Four corner posts carry a floor-standing reactor cabinet of 350 kg; if the floor is uneven, two of them may take it all, 1.7 kN each, on feet that stand 15 and 10 mm off the post's axis in the two directions. Measured up from the floor, a stainless foot plate lies under each post at 125 mm and the cabinet's top plate rests on it at 1062; stainless rails, 50 mm square, must end flush with its faces, centred at 150 and 1037 along the sides, at 150, 780 and 1037 across the front, and at 150, 340 and 1037 across the rear, while the front posts also take a door's hinge lug at 749, a door jamb's edge and earth studs. One design should serve all four corners in a clean room that is wiped with alcohol, 160 a year.

The rails set the outside: to end flush with members 50 square, the post is 50 × 50 too. I choose stainless 304 square tube, because it welds to the rails and plates without a coating that alcohol or weld heat would spoil.

A wall of 3 leaves about 550 mm² of section, so 1.7 kN makes 3 MPa, and the feet's offset adds 1700 × (15 + 10) / 8000 = 5 MPa in bending. Strength doesn't decide here; the wall is there to be welded to, all the way up.

The length is 1062 − 125 = 937, sawn square at both ends, since the foot plate and the top plate close them and the frame's height depends on that cut.

There are no holes. Rails, lugs, jambs and studs are all welded on, and their places come from the welding jig. That is also what lets one plain length stand in any corner, either way up.

CAD program (FreeCAD, mm):

```python
"""Post. The origin is on its axis at half its length, 593.5 above the floor; z points up."""

import FreeCAD as App
import Part
from FreeCAD import Vector

TUBE, TUBE_WALL, TUBE_CORNER = 50, 3, 4.5
FRAME_BOTTOM = 125
FRAME_TOP = 1062


def pad(width, height, corner, low, high):
    box = Part.makeBox(width, height, high - low, Vector(-width / 2, -height / 2, low))
    upright = [e for e in box.Edges if e.BoundBox.ZLength > (high - low) / 2]
    return box.makeFillet(corner, upright)


def frame_tube(length):
    outside = pad(TUBE, TUBE, TUBE_CORNER, -length / 2, length / 2)
    inside = pad(TUBE - 2 * TUBE_WALL, TUBE - 2 * TUBE_WALL, TUBE_CORNER - TUBE_WALL, -length / 2, length / 2)
    return outside.cut(inside)


post = frame_tube(FRAME_TOP - FRAME_BOTTOM)

result = post
Part.show(result)
```
